At the end of the arm a small body nods between the forearm's two ears and carries the tool's drive. Datum: where the nodding axis and the tool axis cross.

The ears are 83 apart. On the left, the nodding gear's output face lies 37 out; it has a 38 mm boss and six M4 threads on a 26 circle, and no key gets in from outside. The gear's fixed case, 60 across, ends 41 out. On the right, a fixed hollow journal of 35 carries a 35 x 47 x 7 bearing, and two cables, 4.5 and 4 mm, come in through it. At the arm's zero the body points straight ahead, and a 3 mm setting pin comes in through the right ear, 29 ahead of the nodding axis.

The tool drive seats 36 ahead, with a 56 spigot and six M4 on 65. Its motor lies behind the seat, along the tool axis, 53 over the corners. A light cover closes each end.

Peak torque is 29 N m about the nodding axis and 23 about the tool's. 60 a year.

The tool drive wants a round seat and a round room, so the body starts as a turned ring of 6061: 92 outside, 56 inside and 66 long. The motor, 53 over its corners, passes the bore, and the spigot centres in it.

Two flats 80 apart are then milled, leaving 1.5 mm to each ear and 1 mm to the gear's case. The left flat has a recess 3 deep for the gear's boss. The six M4 go in from inside the bore, with their heads on a face 30 mm from the centre, since a key can't come from outside. At 29 N m each carries 29 / 0.013 / 6 ≈ 370 N.

The right flat is bored for the bearing, 7 deep with a light press, and a 43 mm hole behind it lets the cables in. Ahead of the bearing, a 3 mm hole 5 deep takes the setting pin. Each end has two M3 threads for its cover.

The part in FreeCAD (millimetres):

```python
"""Wrist body, about the datum: y lies along the nodding axis (axis 5), and z points ahead along the tool axis (axis 6)."""

import math

import FreeCAD as App
import Part
from FreeCAD import Vector

PILOT_PLAY = 0.04
BEARING_PRESS = 0.02
LEAD_IN = 0.5
GEAR_5_NOSE_LEN = 17
GEAR_5_BOSS = 38
GEAR_5_OUT_CIRCLE, GEAR_5_OUT_COUNT = 26, 6
GEAR_6_CIRCLE, GEAR_6_COUNT, GEAR_6_SCREW = 65, 6, 4
DRIVE_6_HUB = 56
HAND_FACE = 54
SETTING_5 = (3, 29, 5)
WRIST_BODY = 92
WRIST_FLATS = 80
WRIST_FROM = -30
WRIST_TO = 36
WRIST_SCREWS = 41.5
WRIST_BEARING = (35, 47, 7)

PITCH = {3: 0.5, 4: 0.7}
CLEAR = {4: 4.5}
DRILL_POINT = 0.5 / math.tan(math.radians(70))  # height of a 140 degree point, in diameters
UP, DOWN = Vector(0, 0, 1), Vector(0, 0, -1)
LEFT, RIGHT = Vector(0, -1, 0), Vector(0, 1, 0)


def rod(diameter, start, end):
    """A round bar from one point to another."""
    along = end - start
    return Part.makeCylinder(diameter / 2, along.Length, start, along)


def ring(diameter, count, first=0):
    """Points evenly spaced on a circle."""
    angles = [math.radians(first + 360 * k / count) for k in range(count)]
    return [(diameter / 2 * math.cos(a), diameter / 2 * math.sin(a)) for a in angles]


def hole(diameter, depth, at, into):
    """A flat-ended hole from a point, in the given direction."""
    return Part.makeCylinder(diameter / 2, depth, at, into)


def drilled(diameter, depth, at, into):
    """A blind hole that ends in the drill's point."""
    point = Part.makeCone(diameter / 2, 0, diameter * DRILL_POINT, at + into * depth, into)
    return hole(diameter, depth, at, into).fuse(point)


def tapped(size, depth, at, into):
    """A blind thread: the tap drill goes three pitches deeper."""
    core = size - PITCH[size]
    return hole(size, depth, at, into).fuse(drilled(core, depth + 3 * PITCH[size], at, into))


def seated(diameter, depth, at, into, lead=LEAD_IN):
    """A bore with a lead-in."""
    mouth = Part.makeCone(diameter / 2 + lead, diameter / 2, lead, at, into)
    return mouth.fuse(hole(diameter, depth - lead, at + into * lead, into))


WRIST_SEAT = HAND_FACE - GEAR_5_NOSE_LEN  # the output of gear 5
WRIST_SPOTS = [(-WRIST_SCREWS, 0), (WRIST_SCREWS, 0)]
WRIST_HEADS = 30  # seat of the screws that go into gear 5


def make_wrist_body():
    length = WRIST_TO - WRIST_FROM
    left, right = Vector(0, -WRIST_FLATS / 2, 0), Vector(0, WRIST_FLATS / 2, 0)
    top, bottom = Vector(0, 0, WRIST_TO), Vector(0, 0, WRIST_FROM)

    wrist = Part.makeCylinder(WRIST_BODY / 2, length, bottom)
    wrist = wrist.common(Part.makeBox(120, WRIST_FLATS, 400, Vector(-60, -WRIST_FLATS / 2, -200)))
    wrist = wrist.cut(seated(DRIVE_6_HUB, length, top, DOWN))
    wrist = wrist.cut(Part.makeCone(DRIVE_6_HUB / 2 + LEAD_IN, DRIVE_6_HUB / 2, LEAD_IN, bottom, UP))

    wrist = wrist.cut(seated(GEAR_5_BOSS + PILOT_PLAY, WRIST_FLATS / 2 - WRIST_SEAT, left, RIGHT))
    wrist = wrist.cut(seated(WRIST_BEARING[1] - BEARING_PRESS, WRIST_BEARING[2], right, LEFT))
    wrist = wrist.cut(drilled(SETTING_5[0], SETTING_5[2], right + Vector(0, 0, SETTING_5[1]), LEFT))
    wrist = wrist.cut(rod(WRIST_BEARING[1] - 4, Vector(0, 0, 0), Vector(0, 60, 0)))
    wrist = wrist.cut(rod(GEAR_5_OUT_CIRCLE + 9, Vector(0, -WRIST_HEADS, 0), Vector(0, 0, 0)))

    screws = [hole(CLEAR[4], 14, left + Vector(x, 0, z), RIGHT) for x, z in ring(GEAR_5_OUT_CIRCLE, GEAR_5_OUT_COUNT)]
    for x, y in ring(GEAR_6_CIRCLE, GEAR_6_COUNT, 90 + 180 / GEAR_6_COUNT):
        screws.append(tapped(GEAR_6_SCREW, 10, top + Vector(x, y, 0), DOWN))
    for x, y in WRIST_SPOTS:
        screws.append(tapped(3, 7, top + Vector(x, y, 0), DOWN))
        screws.append(tapped(3, 7, bottom + Vector(x, y, 0), UP))
    for screw in screws:
        wrist = wrist.cut(screw)
    return wrist.removeSplitter()


result = make_wrist_body()
Part.show(result)
```
